A 12 kg lifting and turning module hangs in the round well of a fast carriage. This part is its upper end and holds it there. Datum: the well's axis at the carriage's top face, mm.

- Well: 230 across. M5 threads at x ±132, y ±90. The top face is missing where |x| is under 50.
- Four guide posts below, tops at z -13, at 0, 90, 180 and 270°: two M4 each at radius 106.5, 10 to either side. Those at 0 and 180° carry a 4 mm dowel between them, 8 high.
- A ring 198 across rises through the middle.
- A turning chuck passes at z 30.
- The module is lifted out by two handles: M6 at x ±130, y ±72.
- Crash: 3.2 kN sideways.
- 25 a year, for a clean room.

The module has to return to the same place after service, so a spigot locates it and four M5 screws only hold it down. The spigot is 229.9 mm across and touches the well over a land just 3 mm high. Below that it is 0.5 mm smaller in radius, with a 1 mm lead-in, so it can't wedge when the module is lifted a little askew. A crash toward the cut-away sides leaves it 230 - 100 = 130 mm of width to bear on, so it sees 3,200 / (130 × 3) = 8.2 MPa.

The body is a ring with a bore of 201 mm, which leaves 1.5 mm round the rising ring. Two posts hang where the carriage's top is cut away. There the ring must bridge the gap alone, so it is 31 mm deep, reaching 18 mm above the carriage and staying 12 mm below the chuck.

An 8 mm flange on each side takes the M5 screws, sunk, and the handles' threads. Milled 6061 keeps it light; hard anodising protects the spigot.

CAD program (OpenSCAD, mm):

```openscad
// Z top. A ring whose lower end pilots in the carriage's well, with a flange to each side.

$fn = 96;
eps = 0.01;
ROUND = 360;  // facets of the large radii

// by screw size
CLEAR = [[4, 4.5], [5, 5.5]];
COUNTERBORE = [[4, 8], [5, 10]];
SUNK = [[4, 4.5], [5, 5]];  // depth of a counterbore

WELL_R = 115;
MODULE_SCREWS = [for (x = [-132, 132], y = [-90, 90]) [x, y]];
TOP_T = 8;
COLLAR_H = 18;
SPIGOT_H = 13;
SPIGOT_R = WELL_R - 0.05;
LEAD_IN = 1;
TOP_X = 139;
TOP_Y = 99;
CORNER_R = 6;
FILLET_R = 12;  // between the flange and the collar
TOP_BORE = 201;
SPIGOT_LAND = 3;  // a short land can't wedge
SPIGOT_RELIEF = 0.5;
HANDLE_HOLES = [for (x = [-130, 130], y = [-72, 72]) [x, y]];  // M6 for two lifting handles
HANDLE_HOLE_D = 6;
GUIDE_R = 87;
FINE_GUIDES = [0, 180];
COARSE_GUIDES = [90, 270];
GUIDES = concat(FINE_GUIDES, COARSE_GUIDES);
POST_SCREWS = [for (y = [-10, 10]) [19.5, y]];
POST_DOWEL = [19.5, 0];
POST_DOWEL_D = 4;
POST_DOWEL_L = 16;
SLIP = 0.02;
OVERDRILL = 2;

nose = SPIGOT_R - SPIGOT_RELIEF;

module at_guides(angles) {
    for (a = angles) rotate(a) translate([GUIDE_R, 0, 0]) children();
}

// Clearance hole down through depth, counterbored.
module cleared(m, depth) {
    translate([0, 0, -depth - eps])
        cylinder(d = lookup(m, CLEAR), h = depth + 2 * eps);
    translate([0, 0, -lookup(m, SUNK)])
        cylinder(d = lookup(m, COUNTERBORE), h = lookup(m, SUNK) + eps);
}

// Blind hole up for a dowel, drilled a little deeper.
module reamed(d, depth) {
    translate([0, 0, -eps]) {
        cylinder(d = d + SLIP, h = depth + eps);
        cylinder(d = d - 0.2, h = depth + OVERDRILL + eps);
    }
}

// Fills the corner where the flange's long side meets the collar.
module flange_fillet() {
    y = TOP_Y + FILLET_R;
    x = sqrt(pow(SPIGOT_R + FILLET_R, 2) - y * y);
    difference() {
        polygon([[0, 0], [x, 0], [x, y]]);
        translate([x, y]) circle(FILLET_R);
    }
}

module flange() {
    offset(r = CORNER_R)
        square([2 * (TOP_X - CORNER_R), 2 * (TOP_Y - CORNER_R)], center = true);
    for (i = [0, 1], j = [0, 1])
        mirror([i, 0, 0]) mirror([0, j, 0]) flange_fillet();
}

module ring() {
    rotate_extrude($fn = ROUND)
        polygon([
            [0, -SPIGOT_H],
            [nose - LEAD_IN, -SPIGOT_H],
            [nose, LEAD_IN - SPIGOT_H],
            [nose, -SPIGOT_LAND - SPIGOT_RELIEF],
            [SPIGOT_R, -SPIGOT_LAND],
            [SPIGOT_R, COLLAR_H],
            [0, COLLAR_H]
        ]);
}

difference() {
    union() {
        ring();
        linear_extrude(TOP_T) flange();
    }

    translate([0, 0, -SPIGOT_H - eps])
        cylinder(d = TOP_BORE, h = SPIGOT_H + COLLAR_H + 2 * eps, $fn = ROUND);

    at_guides(GUIDES)
        for (p = POST_SCREWS)
            translate([p[0], p[1], COLLAR_H]) cleared(4, SPIGOT_H + COLLAR_H);

    for (p = MODULE_SCREWS)
        translate([p[0], p[1], TOP_T]) cleared(5, TOP_T);

    at_guides(FINE_GUIDES)
        translate([POST_DOWEL[0], POST_DOWEL[1], -SPIGOT_H])
            reamed(POST_DOWEL_D, POST_DOWEL_L / 2 + 1);

    for (p = HANDLE_HOLES)
        translate([p[0], p[1], -eps])
            cylinder(d = HANDLE_HOLE_D, h = TOP_T + 2 * eps);
}
```
